A grill's grate frame has two long sides, and this is one of them; 4,000 a year. The frame hangs between two posts whose faces are 715 mm apart, over burning charcoal, and must not bind when it grows with the heat. At its lowest it rests on two rim flanges whose inner edges are 404 mm apart. The frame is 434 mm wide, and its shorter end pieces are welded on at right angles. A loose cooking panel, 662 x 384 mm and 15 mm deep at its edges, drops in from above to lie flush with the frame's top, on plates 2 mm thick that are welded into the corners. Panel and food weigh about 12 kg, and most of that may press on one side.

Heat sets the length. At 708 mm there is 3.5 mm to each post; 300 degrees of warming adds about 2.5 mm in all, or 1.3 mm an end.

I use S235 angle, 20 x 30 x 2 mm, with the 20 mm flange on top and pointing inward. It frames the panel with 5 mm of play along this side and covers the gap down to the corner plates. The panel and its plates take up 17 mm of height, so the 30 mm upright leaves 13 mm between the plates and the rim. The upright's edge stands 13 mm outside the rim's inner edge, so the frame cannot slip into the bowl.

Both ends are mitred at 45 degrees, so that the top flanges meet in one plane. The angle is sawn from stock, and the welded frame gets heat-resistant paint, which will wear over the fire.

CAD program (FreeCAD, mm):

```python
"""Grate side, drawn upside down: the top of its flange lies at z = 0, and the upright's free edge at z = 30."""

import FreeCAD as App
import Part
from FreeCAD import Vector

WALL = 2  # of the angle
GRATE_L = 708
GRATE_H = 30
GRATE_FLANGE = 20


def angle_section(width, height, x, wall=WALL):
    # Stock angle with a sharp heel
    points = [(0, 0), (width, 0), (width, wall), (wall, wall), (wall, height), (0, height), (0, 0)]
    return Part.Face(Part.makePolygon([Vector(x, y, z) for y, z in points]))


length = GRATE_L

# Plan of the rail, mitred at 45 degrees at both ends
plan = Part.makePolygon([
    Vector(-length / 2, 0, 0),
    Vector(length / 2, 0, 0),
    Vector(length / 2 - GRATE_FLANGE, GRATE_FLANGE, 0),
    Vector(-length / 2 + GRATE_FLANGE, GRATE_FLANGE, 0),
    Vector(-length / 2, 0, 0),
])
mitred = Part.Face(plan).extrude(Vector(0, 0, GRATE_H))

rail = angle_section(GRATE_FLANGE, GRATE_H, -length / 2).extrude(Vector(length, 0, 0)).common(mitred)

result = rail.removeSplitter()
Part.show(result)
```
